Task: a mounting for the hydraulic motor that drives a suction fan in a leaf remover.

The fan's back wall is 4 mm stainless sheet, with a window of 88 × 112 mm centred on the fan's axis. The motor sits outside it. Its flange measures 92 × 116 mm and is 14 mm thick, with four 9 mm holes at 72 × 96 mm and a spigot 36.5 mm across and 5 mm long. M8 × 25 bolts go in from the motor's side, because the fan wheel turns close behind the wall and nobody can reach in there.

The motor weighs 4 kg, gives up to 16 N·m and runs at 3000 rpm, so expect vibration. Sap, wet leaves and a hose every evening. 20 a year.

The sheet cannot hold this motor: 4 mm is three turns of an M8 thread, and the bolts fall inside the window anyway. So the mounting is a thick plate that covers the window, welded to the wall outside, with the threads in it.

Ten millimetres gives M8 eight turns. Of a 25 mm bolt, 11 mm passes the flange, so its tip ends in the window and stays away from the wheel. The plate is 104 × 128 mm, which laps the window by 8 mm all round for the weld and leaves the motor's flange fully supported. The corners are rounded to 10 mm.

A 37.1 mm hole takes the spigot with 0.3 mm to spare on each side, close enough as cut, so no boring is needed. Torque is trivial, about 70 N on each bolt. Stainless 304 welds to the wall and does not mind the sap. It is laser-cut, tapped and tumbled.

CAD program (FreeCAD, mm):

```python
"""Fan motor pad."""

import FreeCAD as App
import Part
from FreeCAD import Vector

CUT_PLAY = 0.6
FAN_BOLTS = (72, 96)
FAN_PAD = (104, 128)
FAN_PAD_T = 10
FAN_SPIGOT = 36.5


def circles(d, thickness, *centres):
    return [Part.makeCylinder(d / 2, thickness, Vector(x, y, 0)) for x, y in centres]


def corners(width, height, about=(0, 0)):
    return [(about[0] + x * width / 2, about[1] + y * height / 2) for x in (-1, 1) for y in (-1, 1)]


def rounded_box(width, height, thickness, radius):
    box = Part.makeBox(width, height, thickness, Vector(-width / 2, -height / 2, 0))
    upright = [
        e for e in box.Edges
        if e.BoundBox.ZLength > thickness / 2
    ]
    return box.makeFillet(radius, upright)


def plate(shape, holes):
    """A flat plate, less its holes."""
    return shape.cut(holes)


shape = rounded_box(*FAN_PAD, FAN_PAD_T, 10)

result = plate(
    shape,
    circles(FAN_SPIGOT + CUT_PLAY, FAN_PAD_T, (0, 0)) + circles(8, FAN_PAD_T, *corners(*FAN_BOLTS)),
)
Part.show(result)
```
